Accessories on our camera clamp to standard 15 mm rods, and each unit carries a pair.

Along the lens, with the tilt axis as zero and forward positive, a rod is held in two supports. They occupy -130 to -114 and -42 to -26. Each has a 15.1 mm bore and an M4 set screw that bears on the rod. The front end must reach 120, over the lens.

At the end of the camera's roll, the rod also serves as a stop: it meets a rubber pad near zero with about 43 N. A rigger may lean on the front end with 100 N. It lives outdoors and turns with the camera, so weight counts. 20 a year.

The accessory clamps fix the outside at 15 mm, which leaves wall and length to choose. I use drawn 6061 tube with a 2 mm wall. At 256 mm long it weighs 56 g, where a solid rod would weigh 122 g.

The rigger's hand is the worst load. The front end stands 146 mm clear of the nearer support, so 100 N bends the tube to 100 x 146 / 235 = 62 MPa, and the end gives by about 1.5 mm. That is far from yield. The roll stop acts only about 25 mm from the support and matters less.

With the front end at 120, the rear end stands 6 mm out of the back support, so both set screws always bear on a full tube.

Drawn tube already has the diameter and finish that the clamps need. The rod is therefore only sawn to length, deburred inside and out at both ends, and anodised. A raw sawn edge would cut the rigger's hand and score the supports' bores.

The model, in build123d:

```python
"""Top rod. z runs forward along the lens from the rod's front end, so z = 0 here is 120 from the tilt axis."""

from functools import cache
from build123d import *

ROD_D = 15
ROD_WALL = 2
ROD_L = 256


def outline(points, r=0):
    clockwise = sum(a[0] * b[1] - a[1] * b[0] for a, b in zip(points, [*points[1:], points[0]])) < 0
    with BuildSketch() as s:
        Polygon(*(points[::-1] if clockwise else points), align=None)
        if r:
            fillet(s.vertices(), r)
    return s.sketch


def turned(*profile):
    """A round body through (diameter, z) points."""
    with BuildPart() as part:
        revolve(outline([(d / 2, z) for d, z in profile]).moved(Plane.XZ.location).faces(), Axis.Z)
    return part.part


def sleeve(bore, d, start, end):
    return turned((bore, start), (d, start), (d, end), (bore, end))


@cache
def make_top_rod():
    return sleeve(ROD_D - 2 * ROD_WALL, ROD_D, -ROD_L, 0)


result = make_top_rod()
```
